Inside a small servo, a control board must hang under a potentiometer until the case is closed, and then be pressed lightly onto its supports without touching live tags. Take the potentiometer's axis as datum, in mm.

Its flat lower face is 9.6 across, cut to 9.0 in y. Three solder tags hang 1.2 from it at y = -3.2. The board lies 4.4 below that face, with transistors up to about 1.1 tall on its upper side. Soldered wires come through the board at x = -4.3, at x = 5.6 and at y = -4.3; these joints must stay free. The servo sees 60 °C, and 200,000 are built a year.

One soft piece can hold, press and insulate at once: foam with adhesive on both faces, die-cut from strip.

It is 5 mm thick for a 4.4 mm gap, so it presses the board down by 0.6 mm of squeeze. Foam strip commonly varies by ±10% in thickness: a 4.5 mm pad could come out at 4.05 mm, stop 0.35 mm short of the bare board and bear on the transistors alone. The 5 mm pad keeps 0.1 mm of squeeze even at its thinnest, 4.5 mm; at its thickest, 5.5 mm, it is squeezed by 1.1 mm, a fifth. Over the transistors, 3.3 mm is left for it, so there it gives way by about a third of its thickness, which a hard spacer wouldn't allow.

The outline is a 7 x 7 mm square with 1 mm corners, small enough to lie between the wire joints at either end of the board. Stuck on 0.8 mm off the potentiometer's axis, away from the tags, it ends at y = -2.7 and clears them by 0.35 mm. Its other edge, at y = 4.3, lies within the potentiometer's flat at 4.5 mm, though the corners there overhang its round sides a little. As the square is symmetrical, it can go on any way round.

The model, in CadQuery:

```python
"""Insulating pad, at its free thickness.

The origin is the middle of the face on the board, with z up toward the potentiometer, whose axis lies at y = -0.8 here.
"""

import cadquery as cq

PAD_L = 7
PAD_W = 7
PAD_T = 5  # at least 4.5 as strip varies, for a gap of 4.4
PAD_R = 1

pad = (
    cq.Workplane("XY")
    .rect(PAD_L, PAD_W)
    .extrude(PAD_T)
    .edges("|Z")
    .fillet(PAD_R)
)

result = pad
```
